A lithium pouch cell stands on edge in a small toy quadcopter, between the plastic floor of the belly and the underside of a circuit board. Floor to board is 14.8 mm; the cell is 14 mm high. The same pad goes below and above it, to hold the 5.2 g cell still in flight and in knocks without pressing hard on the pouch.

The cell's narrow faces measure 8 × 21 mm, with edges rounded to 1 mm. The board's underside has no parts over the cell. It is dry in there, at 0 to 45 °C. Two pads a craft make 100,000 a year.

The cell leaves 0.8 mm in all, or 0.4 mm at each face. A pad 0.6 mm thick is squeezed by 0.2 mm there, so it takes up play in the pouch and still presses softly.

I use adhesive foam tape, die-cut: the stickiness holds the cell sideways, and no other fixing is needed.

With its edges rounded, the cell's face is flat over only 6 × 19 mm. The pad is 5 × 14 mm, so it lies wholly on the flat with room for placing it by hand. Its corners have a 1 mm radius, which makes them less likely to lift than sharp ones.

The part in FreeCAD (millimetres):

```python
"""Cell pad."""

import FreeCAD as App
import Part
from FreeCAD import Vector

PAD_W = 5
PAD_L = 14
PAD_ROUND = 1
PAD_T = 0.6

pad = Part.makeBox(PAD_W, PAD_L, PAD_T, Vector(-PAD_W / 2, -PAD_L / 2, 0))
corners = [e for e in pad.Edges if e.BoundBox.ZLength > PAD_T / 2]
pad = pad.makeFillet(PAD_ROUND, corners)

result = pad
Part.show(result)
```
